A sprung bush must go into its body once and never come out. The bush's stem is 14.47 mm across, with a groove 0.9 mm wide and 12.7 mm at the root. The body's mouth is 14.5 mm, with a 0.5 mm chamfer in front; behind it a square shoulder opens to a 15.5 mm bore. The part to design rides in with the bush, then catches on that shoulder and holds 9 N from the spring. It sits out of reach, and 3,000 are needed a year.

An open hoop of spring wire can close into the groove, pass the mouth and open again by itself. Wire of 0.8 mm fits the 0.9 mm groove. Closed to 14.5 mm outside, the hoop is 12.9 mm inside, still clear of the root.

Free, it is 15.4 mm across. That just fits the 15.5 mm bore and puts the wire 0.45 mm beyond the mouth all round, while its inner side stays 0.33 mm inside the stem.

The hoop covers 325 degrees. When it is closed for the mouth, about 1.6 mm of gap remains, so its ends never meet. Closing strains the wire by 0.4 × (1/6.85 − 1/7.3) = 0.36%, or about 740 MPa, which spring wire takes without setting. It is coiled and cut, with no other features.

The part in OpenSCAD (millimetres):

```openscad
// Stop ring.

$fn = 96;

stop_ring_d = 15.4;
stop_wire = 0.8;
stop_arc = 325;

module ring() {
    rotate_extrude(angle = stop_arc)
        translate([(stop_ring_d - stop_wire) / 2, 0])
            circle(d = stop_wire);
}

ring();
```
